This is the part of a shaker's latch that touches the microplate and presses it against fixed jaws at the other end. It sits on a sprung arm. Origin: middle of the arm's seat face; z toward the microplate, y up.

- Arm: cross-piece 79 mm wide, 3.5 mm high (y ±1.75), 4.5 mm deep behind the seat, with M2 threads at x ±37. It pivots 28.75 mm below the origin.
- Microplate: 85.48 mm wide, lower flange from y -10.25 to -7.84, or up to 4 mm higher. With the arm upright, its end lies at z 2.64.
- The arm must still be pushed back about 0.8 mm by the plate, so that its springs act: 24 N in all.
- It must not lift the plate.
- Stay above y -10; a hot surface lies at -10.25.
- A gripper takes the plate by its long sides.
- People pull the bar open by hand, up to 20 N.
- 95 °C, alcohol, bleach; 1,000 a year.

The bar touches labware and fingers, so I mould it in polycarbonate, which is kinder to both than a metal edge.

Two jaws, from x ±32 outward, do the pressing; the web between them is set back 0.5 mm, so a bowed plate end still meets both jaws. They reach down to y -8.75 and so catch the flange of a plate at the lowest level, 1.5 mm above the hot surface.

At the flange the jaws are 3.44 mm thick against 2.64 mm of space, which gives the 0.8 mm. Pushed back by that much about 20.5 mm above its pivot, the arm leans 2.2°. The jaw faces lean in by 0.4 mm over 9.75 mm, 2.3°, so they stand upright when clamping and do not lift the plate.

The bar fits over the cross-piece with a 2 mm lip and closed ends. A hand's outward pull presses its seat onto the arm, so the screws don't carry that load. At 82.5 mm wide it stays inside the plate's long sides.

The model, in CadQuery:

```python
"""Push bar."""

import math

import cadquery as cq

DRAFT = 1
TEE_W = 79
TEE_H = 3.5
BAR_W = 82.5
BAR_TOP = 3.75
BAR_BACK = 4
PUSH_JAW_T = 3.8
JAW_LEAN = 0.4
JAW_Y = 32
JAW_FOOT = -8.75
WEB_STEP, WEB_FOOT, BAR_SCREW_Y, BAR_SCREW_SEAT = 0.5, -3.25, 37, 1.1
SIDES = (-1, 1)


def block(x0, x1, y0, y1, z1, taper):
    """A pad or pocket drawn at z = 0 and drafted to z1."""
    width, height = abs(x1 - x0), abs(y1 - y0)
    inset = 2 * abs(z1) * math.tan(math.radians(taper))
    return (
        cq.Workplane("XY", origin=((x0 + x1) / 2, (y0 + y1) / 2, 0))
        .rect(width, height)
        .workplane(offset=z1)
        .rect(width - inset, height - inset)
        .loft(ruled=True)
    )


def clamp_bar(width, jaw, bevel):
    """Seat on the arm at z = 0, jaws toward +z; x runs along the bar and y up."""
    half, tee, web = width / 2, TEE_W / 2 + 0.2, jaw - WEB_STEP
    bar = block(-half, half, JAW_FOOT, BAR_TOP, -BAR_BACK, DRAFT)
    bar = bar.cut(block(-tee, tee, 2 * JAW_FOOT, TEE_H / 2, -BAR_BACK, -DRAFT))
    bar = bar.cut(
        cq.Workplane("YZ")
        .polyline([(-1, -BAR_BACK), (JAW_FOOT - 1, -BAR_BACK), (JAW_FOOT - 1, -1)])
        .close()
        .extrude(half, both=True)
    )
    bar = bar.union(
        cq.Workplane("YZ")
        .polyline([(WEB_FOOT, 0), (BAR_TOP, 0), (BAR_TOP - bevel, web), (WEB_FOOT + 0.1, web)])
        .close()
        .extrude(JAW_Y + 1, both=True)
    )
    for i in SIDES:
        bar = bar.union(block(i * JAW_Y, i * half, JAW_FOOT, BAR_TOP, jaw, DRAFT))
    return (
        bar.copyWorkplane(cq.Workplane("XY", origin=(0, 0, jaw)))
        .pushPoints([(i * BAR_SCREW_Y, 0) for i in SIDES])
        .cboreHole(2.2, 4.4, jaw - BAR_SCREW_SEAT, depth=jaw)
    )


# the jaws lean in at the top, so that they don't lift the microplate
lean = (
    cq.Workplane("YZ")
    .polyline([(1, PUSH_JAW_T), (JAW_FOOT, PUSH_JAW_T), (JAW_FOOT, PUSH_JAW_T - JAW_LEAN)])
    .close()
    .extrude(BAR_W / 2, both=True)
)

result = clamp_bar(BAR_W, PUSH_JAW_T, 0.1).cut(lean)
```
